A 92 mm fan is pulled against the edges of a fin stack, and its corners need something soft between. The datum is the fan's axis at the flange's outer face; z runs into the flange.

- The corner's seat is sunk to z = 0.5 and starts 33.3 mm from both centre lines, its inner corner cut off diagonally. The flange's sides there are 45.2 mm from the centre lines, its underside at z = 4.5.
- A boss, 6.2 mm across, stands at (41.25, 41.25) and ends at z = -0.3. It must not touch the fins.
- Two 2.6 mm holes pass through the flange at (39.8, 35.6) and (35.6, 39.8).
- Steps on the fins, 0.6 mm high, run along the pad's inner edge and must not touch the flange.
- Load: 8.5 N a corner, with the fan's vibration.
- It is pushed on by hand, without glue, and stays on when the fan is removed.
- 480,000 a year.

Silicone stays soft in warm air and strips easily from a mould, so the pad can have its own fasteners. Two pegs go through the flange; their heads, 3.4 mm across, snap out behind it. The undercut is 0.4 mm all round, which compression moulding can strip. Each head tapers to 2 mm to find its hole.

The face is 1.5 mm thick and stands 1 mm proud of the flange. That keeps the fins' 0.6 mm steps 0.4 mm from the flange and leaves the boss 0.7 mm below the pad's face. A 6.2 mm hole fits round the boss.

A skirt, 1.3 mm thick, wraps the two outer sides and reaches 0.7 mm past the flange's underside. It stands 0.5 mm outside the 92 mm square, so the corner is also soft to the side. The outer edges of the face are rounded by 0.7 mm.

CAD program (CadQuery, mm):

```python
"""Corner pad."""

import cadquery as cq

FAN_HOLES = 82.5
FLANGE = 4.5
PAD_PROUD, PAD_T, PAD_H, PAD_IN, PAD_OUT, PAD_R, PAD_WALL, PAD_CUT = 1, 1.5, 6.2, 33.3, 46.5, 5, 1.3, 5.3
PAD_EDGE, PAD_INNER_EDGE = 0.7, 0.3
BOSS_D = 6.2
PEGS, PEG_D, PEG_HEAD, PEG_HEAD_H = [(39.8, 35.6), (35.6, 39.8)], 2.6, 3.4, 1.4


def turned(points):
    """The solid of revolution about z of a profile of (r, z)."""
    return cq.Workplane("XZ").polyline(points).close().revolve(360, (0, 0, 0), (0, 1, 0))


def pad_shell():
    """Face and skirt of a pad, as they lie on a corner of the outlet flange."""
    inside = (
        cq.Workplane("XY", origin=(0, 0, PAD_T - PAD_PROUD))
        .rect(2 * (PAD_OUT - PAD_WALL), 2 * (PAD_OUT - PAD_WALL))
        .extrude(PAD_H)
        .edges("|Z")
        .fillet(PAD_R - PAD_WALL)
    )
    return (
        cq.Workplane("XY", origin=(0, 0, -PAD_PROUD))
        .polyline([(PAD_IN + PAD_CUT, PAD_IN), (PAD_OUT, PAD_IN), (PAD_OUT, PAD_OUT), (PAD_IN, PAD_OUT), (PAD_IN, PAD_IN + PAD_CUT)])
        .close()
        .extrude(PAD_H)
        .edges("|Z")
        .edges(">XY")
        .fillet(PAD_R)
        .cut(inside)
    )


pad = (
    pad_shell()
    .edges("<Z")
    .filter(lambda e: max(e.Center().x, e.Center().y) > PAD_OUT - 2)
    .fillet(PAD_EDGE)
    .edges("<Z")
    .filter(lambda e: min(e.Center().x, e.Center().y) < PAD_IN + PAD_CUT - 2)
    .fillet(PAD_INNER_EDGE)
    .faces("<Z")
    .workplane(origin=(FAN_HOLES / 2, FAN_HOLES / 2, -PAD_PROUD))
    .hole(BOSS_D)
)

peg = turned([(0, 0), (PEG_D / 2, 0), (PEG_D / 2, FLANGE), (PEG_HEAD / 2, FLANGE), (PEG_HEAD / 2, FLANGE + 0.4), (PEG_D / 2 - 0.3, FLANGE + PEG_HEAD_H), (0, FLANGE + PEG_HEAD_H)])
for x, y in PEGS:
    pad = pad.union(peg.translate((x, y, 0)))

result = pad
```
